A slurry vat needs its end wall. Take the middle of the wall's lower edge, on the vat's floor, as datum. The long walls' inner faces are 1,083.9 mm apart, and the rim is at 1,245.4 mm. An overflow weir, 6.35 mm thick and 1,045.4 mm high, meets the wall 425 mm to the right; slurry stands to its top on the left. A level sensor in an outside boss needs a 12 mm way at 290 mm left, 215 mm up. An air pipe of 33.7 mm passes through at 150 mm right, 45 mm up. No ribs may stand outside. We build 12 vats a year.

Without ribs, the plate alone must hold the slurry between long wall and weir, 964 mm apart. I check a level strip 0.7 m below the surface, held at both ends: 6.9 kPa x 964² / 12 is about 530 N mm per mm of height. In 4.76 mm plate that makes 140 MPa. In 3.04 mm it would be 345 MPa, well past 304's proof stress of about 210 MPa. Nearer the bottom the floor helps to carry the load.

304 stands up to wet pulp and welds cleanly to the rest of the vat. The wall is a lasered rectangle that fits between the long walls. It has only two holes, 12 mm for the sensor and 35 mm for the pipe. With the usual tolerance of 0.3 mm the pipe may measure 34.0 mm, and then it wouldn't slide through a 34 mm hole. At 35 mm it has at least 1 mm to spare, and the gap is still small enough to weld shut.

CAD program (FreeCAD, mm):

```python
"""Vat end wall, drawn about its own middle, 622.7 above the brief's datum, with Y up.

SILL_Z, VAT_Z, VAT_TOP, PORT_Z and SPARGER_Z are heights above the shop floor.
"""

import FreeCAD as App
import Part
from FreeCAD import Vector

DECK = 3.04
CASING = 4.76
FOUR = 101.6
SILL_Z = 150
PROBE_WAY = 12
VAT_L = 1090
VAT_Z = SILL_Z + FOUR
VAT_TOP = 1500
VAT_H = VAT_TOP - VAT_Z - DECK
PORT_Z = 470
FEED_X = -290
WASH_PIPE = (33.7, 3)
SPARGER_X = 150
SPARGER_Z = 300
length = VAT_L - 2 * DECK
width = VAT_H
thick = CASING
holes = [(x, z - VAT_TOP + VAT_H / 2, d) for x, z, d in ((FEED_X, PORT_Z, PROBE_WAY), (SPARGER_X, SPARGER_Z, WASH_PIPE[0] + 1.3))]  # the pipe may be 0.3 over size

piece = Part.makeBox(length, width, thick, Vector(-length / 2, -width / 2, -thick / 2))
for x, y, d in holes:
    piece = piece.cut(Part.makeCylinder(d / 2, thick + 2, Vector(x, y, -thick / 2 - 1)))

result = piece
Part.show(result)
```
